- A mower's track beam is a steel channel, open below: 104 mm wide inside, 4 mm thick, with 4 mm inside bend radii. This part stiffens it where the frame holds it.
- The frame's outrigger, a tube 50 mm long along the beam and 30 mm high, is welded to the outside of one cheek. Measured down from the underside of the channel's top, it covers 9 to 39 mm.
- At this place the cheeks end 65 mm down.
- Worst load: the machine's whole weight on this track, 260 kg or 2.55 kN, acting on the beam's centre line 56 mm from the outrigger's end. That is a twist of 143 N m, which one cheek alone would take as local bending.
- The part goes in from below. Mud and water. 80 a year.

A 4 mm cheek with a tube pushing on its outside flexes like a drumhead. A flat plate across the channel, in the middle of the outrigger's width, passes the twist to the top and the far cheek as well.

The plate is laser-cut S235, 6 mm thick, and needs no bend. It is 103.4 mm wide, which all but fills the channel, and 53 mm deep. That covers the outrigger's whole height and ends 12 mm above the cheeks' lower edges.

In its own plane the plate is weakest at the cheeks, where the cut corners leave 47 mm of its depth. The section there has 6 × 47² / 6 = 2,209 mm³, so 143 N m gives 65 MPa. The plate is therefore not the weak member.

Both upper corners are cut off by 6 mm. They clear the channel's 4 mm inside radii, so the plate seats against the top without grinding.

A plate of the full 104 mm would have no play between the cheeks, and a channel bent slightly narrow wouldn't let it in. The width of 103.4 mm leaves 0.3 mm a side, which the fillet welds bridge when the plate is welded to the top and both cheeks.

The model, in FreeCAD:

```python
"""Beam bulkhead. Inside the beam, behind the outrigger. z counts up from the ground; the underside of the channel's top is at z = 158."""

import FreeCAD as App
import Part
from FreeCAD import Vector

BEAM_W = 112
BEAM_T = 4
BEAM_TOP = 162
PLATE_T = 6
BULKHEAD_LOW = 105
BULKHEAD_PLAY = 0.6  # in all, between the bent cheeks; the welds bridge it

half_w = (BEAM_W - 2 * BEAM_T - BULKHEAD_PLAY) / 2
top = BEAM_TOP - BEAM_T
corner = 1.5 * BEAM_T
y = -PLATE_T / 2

outline = Part.makePolygon([
    Vector(-half_w, y, BULKHEAD_LOW),
    Vector(half_w, y, BULKHEAD_LOW),
    Vector(half_w, y, top - corner),
    Vector(half_w - corner, y, top),
    Vector(-half_w + corner, y, top),
    Vector(-half_w, y, top - corner),
    Vector(-half_w, y, BULKHEAD_LOW),
])
bulkhead = Part.Face(outline).extrude(Vector(0, PLATE_T, 0))

result = bulkhead
Part.show(result)
```
